- Joins a robot's forearm to its hand: it swings on the wrist axis and carries the servo that rolls the hand.
- Datum: where the wrist axis crosses the roll axis.
- Driven side: horn face at 24.5 mm, with a 7.98 mm pilot and a 2.98 mm peg at 8.5 mm, both 1 mm high. The peg points away from the hand. Two 2.9 mm screws sit at 7.5 mm to either side.
- Other side: a fixed boss ends at 25.1 mm. A 7.9 mm bush, added last, reaches from there to 29.2 mm.
- The forearm's end sweeps a radius of 21.5 mm.
- Roll servo: body 27 x 14 mm, reaching 20.5 mm from the roll axis toward the bush and 6.5 mm toward the horn. It goes 21 mm deep behind its flange. Two M2 screws, 33 mm apart.
- Torque: 1.0 N m at stall.
- 2,000 a year.

Two legs and a web make a U, cut from 2.5 mm 5052 and bent twice. The fork must pass over the pilot while the boss is in place. That takes 24.5 + 25.1 + 1 = 50.6 mm, so the legs stand 51 mm apart inside. They are drilled in line after bending, so the bends can't put the axis out of line.

The roll servo's flange lies on the outside of the web, 49 mm from the wrist axis, with its body between the legs. The body then ends at 28 mm, 6.5 mm clear of the forearm.

The legs are 26 mm wide with 17 mm windows. One leg alone sees 1000 / 203 = 5 N/mm² at stall. The web's window is 1 mm longer than the servo at each end, for its lead. That leaves only 1 mm of metal beside the tapped M2 holes, the thinnest spot of the piece. On the bush's side the M2 hole also runs 0.5 mm into the bend, and the window ends 2.5 mm short of it, so bending would pull both out of shape. The flat blank therefore has neither: after bending, the window is milled, with a 1.5 mm cutter, and the M2 holes are drilled and tapped, in one clamping from the web's outer face.

The model, in build123d:

```python
"""Wrist fork. The web's outer face lies on z = 0; the bends have a radius of one thickness."""

from build123d import *

bent_t = 2.5
bend_r = 2.5
play = 0.25
servo_below = 26
servo_collar_top = 12
mini_near, mini_far, mini_w = -6.5, 20.5, 14
mini_holes = [(mini_near - 3, 0), (mini_far + 3, 0)]
mini_mid, mini_l = (mini_near + mini_far) / 2, mini_far - mini_near
flange_z = 5.5
horn_h = 7
horn_z = flange_z + servo_collar_top + horn_h
hub_hole_d = 8
hub_screw_r = 7.5
peg_r = 8.5
peg_d = 3
pilot_h = 1
axle_boss_top = 4.6
axle_z = flange_z - servo_below
fork_l, fork_w = 49, 26
fork_window, fork_window_w, fork_window_r = (9, 39), 17, 4
fork_play = 0.4  # as it goes on over the horn's pilot and the fixed boss
fork_rear_z = axle_z - axle_boss_top - pilot_h - fork_play
fork_screw_d, fork_lead_room = 2, 1  # the window is this much longer at each end, for the servo's lead


def hub_holes():
    """Holes for the horn's pilot, screws and peg; on the other side the middle one runs on the bush. The leg's free end lies toward -x."""
    with BuildSketch() as holes:
        Circle(hub_hole_d / 2)
        with Locations((0, -hub_screw_r), (0, hub_screw_r)):
            Circle(3.2 / 2)
        with Locations((-peg_r, 0)):
            Circle(peg_d / 2)
    return holes.sketch


def bend_section(t, r, way):
    """A right-angle bend that leaves the flat at the origin toward way * x and rises."""
    with BuildSketch() as section:
        with Locations((0, t + r)):
            Circle(t + r)
            Circle(r, mode=Mode.SUBTRACT)
        Rectangle(t + r, t + r, align=(Align.MIN if way > 0 else Align.MAX, Align.MIN), mode=Mode.INTERSECT)
    return section.sketch


fork_leg_l = fork_l - bent_t - bend_r
fork_bends = {-1: -horn_z + bend_r, 1: -fork_rear_z - bend_r}


def fork_web():
    """The window is milled after bending, which would pull it out of shape."""
    with BuildSketch() as web:
        with Locations((fork_bends[-1], 0)):
            Rectangle(fork_bends[1] - fork_bends[-1], fork_w, align=(Align.MIN, Align.CENTER))
        with Locations((mini_mid, 0)):
            RectangleRounded(mini_l + 2 * fork_lead_room, mini_w + 2 * play, 0.8, mode=Mode.SUBTRACT)
    return web.sketch


def fork_leg():
    """From the wrist axis to the start of the bend."""
    hub = hub_holes()
    with BuildSketch() as leg:
        Circle(fork_w / 2)
        Rectangle(fork_leg_l, fork_w, align=(Align.MIN, Align.CENTER))
        add(hub, mode=Mode.SUBTRACT)
        with Locations((sum(fork_window) / 2, 0)):
            RectangleRounded(fork_window[1] - fork_window[0], fork_window_w, fork_window_r, mode=Mode.SUBTRACT)
    return leg.sketch


web, leg = fork_web(), fork_leg()
bends = {way: bend_section(bent_t, bend_r, way) for way in fork_bends}
with BuildPart() as fork:
    extrude(web, bent_t, dir=(0, 0, 1))
    for way, x in fork_bends.items():
        with BuildSketch(Plane.XZ):
            with Locations((x, 0)):
                add(bends[way])
        extrude(amount=fork_w / 2, both=True)
        with BuildSketch(Plane((x + way * bend_r, 0, fork_l), x_dir=(0, 0, -1), z_dir=(way, 0, 0))):
            add(leg)
        extrude(amount=bent_t)
    with Locations(*mini_holes):  # drilled and tapped after bending: one runs into the bend
        Hole(fork_screw_d / 2, bent_t + bend_r)

result = fork.part
```
